Yours is the floor of the battery bay in a small foam aircraft, 3,000 a year.

Datum: the bay's front wall, on the centre line. The bay is 96 mm wide and 267 long; its floor ramps up over the first 12 mm and has rounded edges of 5 mm. Foam ribs carry you at 40, 84, 149 and 245 mm.

The pack, 870 g and 70 mm wide, lies from 59 to 227 mm on two pads of 12 × 140 mm, 28 mm off centre, from 100 to 240 mm. Two straps, 20 × 1.2 mm, pass under it at 120 and 178 mm. A stop ahead of the pack plugs into the floor with a tenon 20 × 3 mm, at 57.8, 66.8 or 75.8 mm. A video transmitter stands on four M3 screws, 30.5 mm square, centred at 34 mm and 16 mm right. A power socket is taped down at 30 mm, 35 mm left.

In a nose landing the tenon pushes forward with 60 N. Weight matters.

A flat plate full of slots suits laser-cut plywood, and 2 mm is enough because foam ribs carry it from below.

It is 84 × 252 mm and starts 13 mm behind the wall, past the ramp and inside the rounded edges. Strap slots of 2.4 × 22 mm lie 36 mm off centre, close against the pack's sides. Four 3.2 mm holes take the transmitter's screws.

The stop has three slots of 20.4 × 3.2 mm. They are 9 mm apart, so 5.8 mm of wood is left between them. That strip must hold 60 N over 20.4 mm. Taken as a beam free at its ends, it sees 60 × 20.4 / 8 = 153 N mm on 2 × 5.8² / 6 = 11.2 mm³, or 14 MPa, which plywood bears.

Windows with 5 mm corners remove weight between the pads, ahead of them, under the transmitter and along the edges. The pads keep whole strips of wood beneath them. Glue joins the plate to the ribs.

The model, in FreeCAD:

```python
"""Battery tray.

The origin lies on the centre line, 205 mm behind the bay's front wall, at the tray's underside. x points left, y aft.
"""

import FreeCAD as App
import Part
from FreeCAD import Vector

PLY = 2  # birch plywood
PLAY = 0.2  # of the stop's tenon in its slots
WINDOW_CORNER = 5
TRAY_W, TRAY_Y, TRAY_CORNER = 84, (-192, 60), 4
TRAY_WINDOWS = [(0, -80, 42, 40), (0, -28, 42, 48), (0, 28, 42, 48), (-16, -171, 22, 22), (14, -170, 16, 30),
                *[(s * x, y, width, length) for x, y, width, length in ((26, -124, 18, 28), (TRAY_W / 2, -56, 12, 28), (TRAY_W / 2, 18, 12, 58)) for s in (-1, 1)]]  # x, y, width, length
PACK_W, CELL_PITCH, PACK_ROWS, PACK_Y = 70, 18.6, 9, -62  # 18 cells of 18 x 65, lying across in two layers
PACK_L = PACK_ROWS * CELL_PITCH
PACK_FRONT = PACK_Y - PACK_L / 2
STRAP_Y, STRAP_W, STRAP_T = (-85, -27), 20, 1.2
STOP_T = 3
STOP_STEP = 9
STOP_TENON = 20
STOP_Y = [PACK_FRONT - STOP_T / 2 + k * STOP_STEP for k in range(3)]
BOARD_HOLES = 30.5
VIDEO_X = -16
VIDEO_Y = -171


def block(x, y, width, length):
    return Part.makeBox(width, length, PLY, Vector(x - width / 2, y - length / 2, 0))


def rounded_block(x, y, width, length, corner):
    box = block(x, y, width, length)
    return box.makeFillet(corner, [e for e in box.Edges if e.BoundBox.ZLength > PLY / 2])


tray = rounded_block(0, sum(TRAY_Y) / 2, TRAY_W, TRAY_Y[1] - TRAY_Y[0], TRAY_CORNER)

cuts = [block(s * (PACK_W / 2 + 1), y, STRAP_T + 1.2, STRAP_W + 2) for y in STRAP_Y for s in (-1, 1)]
cuts += [block(0, y, STOP_TENON + 2 * PLAY, STOP_T + PLAY) for y in STOP_Y]
cuts += [Part.makeCylinder(1.6, PLY, Vector(VIDEO_X + i * BOARD_HOLES / 2, VIDEO_Y + j * BOARD_HOLES / 2, 0))
         for i in (-1, 1) for j in (-1, 1)]
cuts += [rounded_block(x, y, width, length, WINDOW_CORNER) for x, y, width, length in TRAY_WINDOWS]

result = tray.cut(cuts)
Part.show(result)
```
